The front of a robotic mower rolls on two swivelling wheels. Each wheel is made of two of these parts, face to face. z = 0 is the plane where they meet, on the wheel's axis.

- The axis runs 35 mm above the ground.
- A 686 bearing (6 × 13 × 5) sits in each half, its outer face at z = 18.
- The fork's legs stand 19.2 mm from the middle plane. A stem head lies 37 mm above the axis.
- One shape must serve as both halves, and they must locate each other.
- Load up to 118 N on one wheel, rolling and swivelling on grass and stone.
- Wet, gritty surroundings.
- 400,000 a year.

Each half is a hollow moulding in PA6-GF30, which is stiff and wears well on stone. The halves are welded at the middle plane, so water and soil stay out of the hollow rim.

Two pegs and two sockets on an 18 mm radius locate them. Turned over, the pegs' angles fall on the sockets', so a single mould makes both halves.

The tread curves from a 35 mm radius at the seam to 22 mm near the side. The wheel touches firm ground near its middle and scrubs less when it swivels. Six ribs tie the rim to the hub.

The bearing's seat is 12.94 mm across and 5 mm deep, for a light press, and ends at a shoulder. The sides stop at 18 mm, 1.2 mm clear of each fork leg.

The part in build123d (millimetres):

```python
"""Caster shell."""

import math
from build123d import *

WALL = 3
DRAFT = math.tan(math.radians(1))
SLIGHT = math.tan(math.radians(0.6))  # draft of ribs, bosses and bores
CASTER_R = 35
CASTER_W = 36
CASTER_BEARING = (6, 13, 5)


def corners_of(plan, inset):
    """The corners of a plan moved inward: point, way in, way out, turn, radius."""
    points = [Vector(p[0], p[1]) for p in plan]
    hand = math.copysign(1, sum(a.cross(b).Z for a, b in zip(points, points[1:] + points[:1])))
    for k, p in enumerate(points):
        a, b = (p - points[k - 1]).normalized(), (points[(k + 1) % len(points)] - p).normalized()
        turn = math.atan2(a.cross(b).Z, a.dot(b))
        radius = plan[k][2] if len(plan[k]) > 2 else 0
        yield (p + Vector(0, 0, hand).cross(a + b) * (inset / (1 + a.dot(b))), a, b, turn,
               radius and max(radius - inset * hand * math.copysign(1, turn), 0.4))


def outline(plan, z, inset=0):
    """A plan of (x, y, corner radius) as a wire at height z, which may be a function of x and y."""
    lift = lambda p: Vector(p.X, p.Y, z(p.X, p.Y) if callable(z) else z)
    bends = []
    for p, a, b, turn, r in corners_of(plan, inset):
        back = r * math.tan(abs(turn) / 2)
        bends.append([lift(p - a * back), lift(p + (b - a).normalized() * (r / math.cos(turn / 2) - r)), lift(p + b * back)] if r else [lift(p)])
    edges = []
    for bend, following in zip(bends, bends[1:] + bends[:1]):
        edges += [Edge.make_three_point_arc(*bend)] if len(bend) > 1 else []
        edges.append(Edge.make_line(bend[-1], following[0]))
    return Wire(edges)


def taper(plan, *levels):
    """A drafted body through levels of (z, inset)."""
    return Solid.make_loft([outline(plan, z, inset) for z, inset in levels], ruled=True)


def section_of(profile):
    """A half section (r, z) to revolve about z."""
    return Face(Wire.make_polygon([(r, 0, z) for r, z in profile]))


def turned(profile):
    return Solid.revolve(section_of(profile), 360, Axis.Z)


def post(x, y, root, tip, d, draft=SLIGHT):
    """A boss or core pin, d across at its tip, that widens toward its root."""
    wide = d / 2 + abs(tip - root) * draft
    return turned([(0, root), (wide, root), (d / 2, tip), (0, tip)]).moved(Location((x, y, 0)))


def rib(a, b, root, tip, t, draft=SLIGHT):
    """A drafted rib from a to b, t thick at its tip."""
    a, b = Vector(*a), Vector(*b)
    side = Vector(0, 0, t / 2).cross((b - a).normalized())
    return taper([(p.X, p.Y) for p in (a - side, b - side, b + side, a + side)], (root, -abs(tip - root) * draft), (tip, 0))


def one(shape):
    return max(shape.solids(), key=lambda s: s.volume)


half, seat_r, shoulder = CASTER_W / 2, CASTER_BEARING[1] / 2 - 0.03, CASTER_W / 2 - CASTER_BEARING[2]
with BuildPart() as shell:
    with BuildSketch(Plane.XZ):
        with BuildLine():
            Polyline((22, half - 1), (10.5, half - 1), (9.5, half), (seat_r + 0.4, half), (seat_r, half - 0.5), (seat_r, shoulder), (5.6, shoulder), (5.4, 0), (8.6, 0), (8.9, half - 4), (21.5, half - 4))
            ThreePointArc((21.5, half - 4), (29.2, 8.4), (CASTER_R - WALL, 0))
            Line((CASTER_R - WALL, 0), (CASTER_R, 0))
            ThreePointArc((CASTER_R, 0), (31.7, 10.1), (22, half - 1))
        make_face()
    revolve(axis=Axis.Z)
    with PolarLocations(0, 6):
        add(one(rib((8, 0), (33, 0), half - 2.5, 0.4, 1.3) & turned([(0, 0), (33.4, 0), (30.5, 9.3), (22, half - 2.6), (0, half - 2.6)])))
    # two pegs and two sockets locate the halves for welding
    with PolarLocations(18, 2, 60):
        add([post(0, 0, half - 2.5, 0, 4, DRAFT), post(0, 0, 0, -2.5, 2.7, 0.04)])
    with PolarLocations(18, 2, -60):
        add(post(0, 0, half - 2.5, 0, 6, DRAFT))
        add(post(0, 0, 0, half - 4, 2.7), mode=Mode.SUBTRACT)

result = shell.part
```
